- Carries a finger's push from the roof of a small quadcopter down to a switch on a circuit board.
- Heights count from the top of the switch's plunger, which is 2.2 across and moves 0.25 down.
- A second board lies in the way, from 4.5 to 5.3, with a 3.7 hole on the same axis.
- The roof's crown is at 12.8, and the button should end flush with it. The roof has a collar with a bore of 9.1, whose underside is at 10.5.
- The button is stood on the switch before the roof is lowered over it, and must not fall out afterwards.
- It must not hang on the collar at rest, nor rub on the second board.
- 200,000 a year.

One ABS moulding does the whole job, since the switch's own spring returns it.

The cap is 8.8 mm across, with about 0.3 mm of play in the collar, and its top is slightly dished for the finger. Under the roof a flange of 10.8 mm keeps it captive. The flange's top lies at 10.1 mm, 0.4 mm below the collar, so the button rests on the switch and not on the roof.

The stem is a cross of thin ribs, which avoids a thick core. But the cap's visible face is only 1.05 mm thick, and ribs of 1.2 mm, thicker than the face, would still sink it in the shape of a cross. So they are 0.6 mm at the cap, under 60% of the face. Their draft leaves 0.4 mm at the plunger, a section of 1.6 mm², which bears a hard push of 30 N at 19 MPa, about half of what ABS stands. The stem measures about 3.3 mm where it passes the second board's 3.7 mm hole and tapers to 2.2 mm at the plunger. It flares toward the cap only from 5.8 mm up, so it stays clear of the board when pressed by 0.25 mm.

The cap is hollow, with walls of about 1 mm. The mould parts at the flange, and the core forms both hollow and stem.

The model, in CadQuery:

```python
"""Power button. A dished cap on a flange, with a cross-shaped stem down to the switch. The origin is the flange's top."""

import cadquery as cq

DRAFT = 1
BUTTON_D = 8.8
BUTTON_TOP = 41.3
FLANGE_Z = 38.6
MAIN_T = 1
MAIN_Z = 25
VIDEO_Z = 33
STEM_D = 3.4
STEM_TIP = 2.2
STEM_RIB = 0.6  # at the cap; over 60% of the visible face, a cross would show in it
SWITCH_H = 2.5


def turned(*profile):
    """A solid of revolution about z from (r, z) corners."""
    return cq.Workplane("XZ").polyline(profile).close().revolve(360, (0, 0, 0), (0, 1, 0))


top, r, tip = BUTTON_TOP - FLANGE_Z, BUTTON_D / 2, MAIN_Z + MAIN_T + SWITCH_H - FLANGE_Z
roof = top - 1.2
rib = (
    cq.Workplane(cq.Plane(origin=(0, 0, roof), xDir=(1, 0, 0), normal=(0, 0, -1)))
    .rect(2 * r, STEM_RIB)
    .extrude(roof - tip, taper=DRAFT / 2)
)
button = (
    rib.union(rib.rotate((0, 0, 0), (0, 0, 1), 90))
    .intersect(turned((0, tip), (STEM_TIP / 2, tip), (STEM_D / 2, VIDEO_Z + 1.3 - FLANGE_Z), (r - 0.8, -1), (r - 0.8, roof), (0, roof)))
    .union(turned((0, roof), (r - 1.1, roof), (r - 1, -1), (r + 1, -1), (r + 1, 0), (r, 0), (r - 0.05, top - 0.3), (r - 0.35, top), (r - 1.4, top),
                  (r - 1.8, top - 0.15), (0, top - 0.15)))
)

result = button
```
